Everything in a robot's head, about 0.7 kg, hangs on one piece that a nodding drive turns with up to 15 N m; one goes into each of 100 robots a year. From the centre of the nod axis (x left, y back, z up), the drive's output face is at x = 27.5, with a 9 mm spigot and four M2.5 threads and two 2.5 mm dowels on a 15 mm circle, while the face shell's bosses end at y = -31, at x = ±42, z = 30 and x = 0, z = 92. A depth camera fixed at x = ±22.5, z = 72 looks forward from 16 mm before that plane, the rear shell is screwed on from behind at x = ±14, z = 46, and four 6 mm microphones sit at x = ±24, z = 34 and 94.

The drive turns a face square to x, and everything else wants a wall square to y. The part is therefore an angle: a front plate 100 mm wide from z = 22 to 105, and an arm beside the drive that meets it over 48 mm of height. I mill it in one piece from 7075-T6, so camera and drive keep their angle without adjustment.

Both walls are 4 mm. The arm is 26 mm wide or more, so 15 N m gives about 15,000 / (4 × 26² / 6) = 33 MPa.

The face's screws pass through from behind into the shell's bosses, and no heads show in front. The rear shell's M3 screws thread into the plate, so that shell goes on last and covers the others. The microphones get 6.1 mm holes to be glued in.

The model, in build123d:

```python
"""Head carrier."""

import math
from collections import namedtuple
from build123d import *

X = Vector(1, 0, 0)
Y = Vector(0, 1, 0)
Z = Vector(0, 0, 1)
HERE = Location()
UP = (Align.CENTER, Align.CENTER, Align.MIN)
CUT = Mode.SUBTRACT
TIGHT = 0.02  # play of a dowel in the piece that the drive turns
Thread = namedtuple("Thread", "pitch head key clear sink")
THREADS = {1.6: Thread(0.35, 3, 1.5, 1.8, 3.5), 2: Thread(0.4, 3.8, 1.5, 2.4, 4.5), 2.5: Thread(0.45, 4.5, 2, 2.9, 5), 3: Thread(0.5, 5.5, 2.5, 3.4, 6), 4: Thread(0.7, 7, 3, 4.5, 7.5),
           5: Thread(0.8, 8.5, 4, 5.5, 9), 6: Thread(1, 10, 5, 6.6, 10.5), 2.9: Thread(1.1, 5.5, 2, 3.4, 6.5)}  # the last is the ST2.9 screw for plastics
Bolts = namedtuple("Bolts", "d length grip places")


def facing(origin, out):
    """A place whose z points along out, and whose y points up (or back, if out is upright)."""
    out = Vector(out)
    return Plane(origin, (Y if abs(out.Z) > 0.9 else Z).cross(out), out).location


def polar(radius, angle):
    return radius * math.cos(math.radians(angle)), radius * math.sin(math.radians(angle))


def bolts(d, length, grip, out, points):
    return Bolts(d, length, grip, [facing(point, out) for point in points])


def bolt_circle(d, length, grip, count, pcd, z, start):
    return Bolts(d, length, grip, [Pos(*polar(pcd / 2, start + k * 360 / count), z) for k in range(count)])


def moved(place, screws):
    return screws._replace(places=[place * p for p in screws.places])


def outline(corners):
    """The face inside a belt round circles (u, v, radius), taken counter-clockwise; a negative radius rounds an inside corner."""
    spans = []
    for (u0, v0, r0), (u1, v1, r1) in zip(corners, corners[1:] + corners[:1]):
        normal = math.degrees(math.atan2(v1 - v0, u1 - u0) - math.acos((r0 - r1) / math.hypot(u1 - u0, v1 - v0)))
        spans.append((Vector(u0, v0) + polar(r0, normal), Vector(u1, v1) + polar(r1, normal), normal))
    edges = []
    for (u, v, r), (_, arrive, before), (leave, end, after) in zip(corners, spans[-1:] + spans[:-1], spans):
        sweep = (after - before) % 360 if r > 0 else -((before - after) % 360)
        if (leave - arrive).length > 1e-4:
            edges.append(Edge.make_three_point_arc(arrive, Vector(u, v) + polar(r, before + sweep / 2), leave))
        edges.append(Edge.make_line(leave, end))
    return Face(Wire(edges))


def paired(half):
    """A symmetric outline from its right half, listed upward; the first and the last corner may lie on the middle."""
    return half + [(-u, v, r) for k, (u, v, r) in reversed(list(enumerate(half))) if u or 0 < k < len(half) - 1]


def prism(axis, start, end, corners, place=HERE):
    """The outline drawn across an axis (in y, z across x; x, z across y; x, y across z), from start to end along it."""
    plane = {"x": Plane.YZ.offset(min(start, end)), "y": Plane.XZ.offset(-max(start, end)), "z": Plane.XY.offset(min(start, end))}[axis]
    face = outline(corners) if len(corners) > 1 else Face(Wire.make_circle(corners[0][2])).moved(Pos(*corners[0][:2]))
    return Solid.extrude(plane * face, plane.z_dir * abs(end - start)).moved(place)


def slab(axis, start, end, corners, mode=Mode.ADD, place=HERE):
    add(prism(axis, start, end, corners, place), mode=mode)


def rounds(places, d, start, end, mode=CUT):
    """Holes, or bosses, along the z of each place."""
    with Locations(*[p * Pos(0, 0, min(start, end)) for p in places]):
        Cylinder(d / 2, abs(end - start), align=UP, mode=mode)


def clearance(screws, sink=8):
    """Through holes, counterbored as far as sink over the heads' seats."""
    thread = THREADS[screws.d]
    rounds(screws.places, thread.clear, 0, screws.grip)
    if sink:
        rounds(screws.places, thread.sink, screws.grip, screws.grip + sink)


def tapped(screws, depth=None):
    rounds(screws.places, screws.d, 0, -(depth or screws.length - screws.grip + 3.5 * THREADS[screws.d].pitch))


Motor = namedtuple("Motor", "od stack length gap_d gap bore rim slots poles torque peak rpm grams")  # peak: within the servo board's current
Bearing = namedtuple("Bearing", "bore od width grams")
Reducer = namedtuple("Reducer", "lobes length bore eccentric grams")  # cycloidal: the discs roll in a ring of one pin more than they have lobes, and turn back by a lobe a turn
Board = namedtuple("Board", "name amps d thickness hole scale poles track window window_d plug phases pitch wire slot")  # pitch, wire, slot: of the motor's leads
MINI_BOARD = Board("Mini servo board", 5, 41, 1.2, 6.5, 23.5, 14, (24.5, 29.5), 13, 7, 4.8, 16, 3.5, 1.6, 2.1)  # 0.75 mm2
FLANGE_SEAT = 2  # how far the output flange enters its bearing
CLAMP = 0.5  # gap under the bearing cap and the output flange, so that their screws press on rings of any width within tolerance
ENCODER_RING = 1.2
SCALE_CHIP, SCALE_GAP = 0.9, 0.4  # height of the chip that reads the output's ring, and the air over it
Wave = namedtuple("Wave", "od bore sheet height free newtons")  # height: as fitted
WAVE_26, WAVE_21 = Wave(25.6, 21.4, 0.3, 1.4, 3.18, 40), Wave(20.6, 17, 0.2, 1, 2.4, 20)
BEARING_6701 = Bearing(12, 18, 4, (2, 1))
BEARING_6801 = Bearing(12, 21, 5, (4, 2))
BEARING_6803 = Bearing(17, 26, 5, (5, 3))


class Actuator:
    def __init__(self, name, od, length, motor, reducer, bearing, nose_bearing, board, tube, room, flange, seal, pilot, plate, mount, output, dowels, spigot, keys, cover):
        self.name, self.od, self.length, self.motor, self.reducer, self.ratio = name, od, length, motor, reducer, reducer.lobes
        self.sealed = board is not MINI_BOARD  # the two smallest sizes have no seal, and are packed with stiff grease
        self.bearing, self.nose_bearing, self.rotor_bearing = bearing, nose_bearing, BEARING_6803 if self.sealed else BEARING_6801
        self.board, self.room, self.flange, self.pilot, self.plate, self.spigot = board, room, flange, pilot, plate, spigot
        (self.lip_bore, self.seal_width), (self.tube, self.tube_bore), self.wave = seal, tube, WAVE_26 if self.sealed else WAVE_21
        self.core = name if self.sealed else "Mini"  # whose motor, gears, shaft and rear end it has
        self.body = od if self.sealed else motor.od + 6  # behind the output bearing
        self.lip, self.cap = (2, 3) if self.sealed else (1.5, 2.3)  # thickness of the bearing cap over the bearing, and beside it
        self.ring = od / 2 + (1.5 if self.sealed else 0.5)  # radius of the ring that a link holds it by
        self.top = plate + (1 if self.sealed else 0.5)
        self.gear_d = motor.od - 2
        # levels along the axis
        self.z_hub = -self.lip - FLANGE_SEAT - CLAMP
        self.z_gears = -self.lip - bearing.width
        self.z_web = self.z_gears - reducer.length / 4  # behind the web that backs the output bearing
        self.z_motor = self.z_gears - reducer.length
        self.z_nose = self.z_motor + 0.8 - nose_bearing.width  # behind the rotor's front bearing
        self.overhang = (motor.length - motor.stack) / 2
        self.z_stack = self.z_motor - 0.5 - self.overhang
        self.z_shield = self.z_motor - 1.5 - motor.length
        self.z_back = self.z_shield - (2 if self.sealed else 3)  # the housing ends here
        self.z_lip = self.z_shield - (1 if self.sealed else 3)  # the wave washer seats here
        self.z_tail = self.z_lip + self.wave.height  # behind the rotor's rear bearing
        self.z_board = self.z_lip - 5.2
        self.z_scale = self.z_board + SCALE_CHIP + SCALE_GAP
        self.z_end = self.z_scale + ENCODER_RING + 0.3  # of the rotor's shaft
        self.z_cover = self.z_board - board.thickness
        self.z_rim = self.z_cover - 1.2  # the rear cover seats here, on the end shield
        self.port = facing((0, -od / 2, self.z_board + 2.1), -Y)
        d, size, grip, count, pcd = mount
        self.mount = bolt_circle(d, size, grip, count, pcd, 0, 90 if count == 10 else 180 / count if count % 4 == 0 else 0)
        if count == 10:
            del self.mount.places[0]  # a size with ten screws has no room for this one
        d, size, grip, count, pcd = output
        self.output = bolt_circle(d, size, grip, count, pcd, self.top, 180 / count if count % 4 == 0 else 0)
        d, size, count = dowels
        self.dowels = bolt_circle(d, size, d, count, pcd, self.top, 90)  # they carry the torque from the gear's disc carrier through the output flange into the link
        d, size, count = keys  # pins through the housing's wall, which carry the ring gear's torque
        self.keys = Bolts(d, size, size, [Rot(0, 0, k * 360 / count) * facing((reducer.bore / 2 + 0.7, 0, (self.z_web + self.z_motor) / 2), X) for k in range(count)])
        d, size = cover  # through rear cover and end shield
        self.cover = Bolts(d, size, round(self.z_back + length - d, 1), [facing((*polar((self.body + motor.od) / 4, 45 + 90 * k), self.z_back), -Z) for k in range(4)])
        self.lead_from = max(board.phases, motor.gap_d / 2 + 1.8)  # the motor's leads run straight from the winding to the board,
        self.lead_at = round(self.lead_from + (board.phases - self.lead_from) * 2 / (self.z_shield + 1 - self.z_board), 1)  # and pass the end shield here


MINI = Actuator("Mini", 44, 45, Motor(38, 8, 15.2, 24.5, 0.4, 17, 1.5, 12, 14, 0.1, 0.28, 8000, (55, 20)), Reducer(63, 8, 31, 15, (22, 30, 2)), Bearing(20, 31, 5, (9, 6)), BEARING_6701, MINI_BOARD, (8, 6.5), room=2.2,
                flange=23.5, seal=(28.5, 0), pilot=31, plate=4, mount=(2.5, 8, 1.5, 4, 38), output=(2.5, 14, 1.5, 4, 15), dowels=(2.5, 14, 2), spigot=9, keys=(2, 5, 2), cover=(1.6, 12))


def driven(a, place, thickness, screws=None, blind=None):
    """In a link: the pilot bore, dowel holes and screw holes by which an actuator's output turns it."""
    rounds([place], a.spigot, a.top, a.top + thickness)
    rounds(moved(place, a.dowels).places, a.dowels.d + TIGHT, 0, blind or thickness)
    screws = screws or moved(place, a.output)
    clearance(screws, thickness - screws.grip)


def cover_screws(out, points, d=3):
    return bolts(d, 8, 3, out, points)


NOD_X = 23
NOD = facing((NOD_X, 0, 0), X)
CARRIER_Y0, CARRIER_Y1 = -31, -27
EYE_Z = 72
FACE_BOLTS = bolts(2.9, 13, CARRIER_Y1 - CARRIER_Y0, Y, [(x, CARRIER_Y0, z) for x, z in ((-42, 30), (42, 30), (0, 92))])
SKULL_BOLTS = cover_screws(Y, [(x, CARRIER_Y1, 46) for x in (-14, 14)])._replace(grip=4)
CAMERA_SPACER = 16  # brings the depth camera close behind the eyes
CAMERA_BOLTS = bolts(3, 25, CARRIER_Y1 - CARRIER_Y0 + CAMERA_SPACER, Y, [(x, CARRIER_Y0 - CAMERA_SPACER, EYE_Z) for x in (-22.5, 22.5)])
MICROPHONES = [facing((x, CARRIER_Y0, z), -Y) for x in (-24, 24) for z in (34, 94)]

face = NOD_X + MINI.top
with BuildPart() as carrier:
    slab("y", CARRIER_Y0, CARRIER_Y1, paired([(42, 30, 8), (42, 80, 8), (24, 98, 7)]))
    slab("x", face, face + 4, [(0, 0, 13), (CARRIER_Y1 + 6, 64, -6), (CARRIER_Y1, 70, 0), (CARRIER_Y0, 70, 0), (CARRIER_Y0, 22, 0)])
    driven(MINI, NOD, 4)
    clearance(FACE_BOLTS, 0)
    clearance(CAMERA_BOLTS, 0)
    tapped(SKULL_BOLTS, CARRIER_Y1 - CARRIER_Y0)
    rounds(MICROPHONES, 6.1, 0, CARRIER_Y0 - CARRIER_Y1)

result = carrier.part
```
